Two brass slip rings carry 6 V to the lamps of a toy's chest rotor, which turns at 1,800 rpm. They sit on a 7.09 mm seat of the rotor's spindle. Each is 8 mm outside and 3 mm long, and they start at 0 and 4 mm from the seat's shoulder. A spring wiper 2.4 mm wide runs on each. The rings must not touch each other, and the outer one must not creep toward the spindle's front bearing, whose face stands at 8.2 mm. One piece is needed after each ring, so 120,000 a year.

Both places can take the same piece. Between the rings there is 1.0 mm, and in front of the outer ring 1.2 mm. A washer 0.9 mm thick fits either and leaves little room to creep.

It has to insulate, and the front one may rub on the bearing's face, so it is acetal. The bore of 7.15 mm slips over the seat by hand.

The outside is 9 mm, which stands 0.5 mm proud of the brass. A wiper that strays sideways meets plastic before it can reach the other ring. At this number a small two-plate injection mould, parted on one face, is the plain choice.

The part in CadQuery (millimetres):

```python
"""Ring spacer. Keeps the slip rings apart and on their seat."""

import cadquery as cq

DRAFT = 1.0
RING_BORE = 7
SPACER_D, SPACER_T = 9, 0.9

result = (
    cq.Workplane("XY")
    .circle(SPACER_D / 2)
    .extrude(SPACER_T, taper=DRAFT)
    .faces(">Z")
    .workplane(origin=(0, 0, 0))
    .hole(RING_BORE + 0.15)
)
```
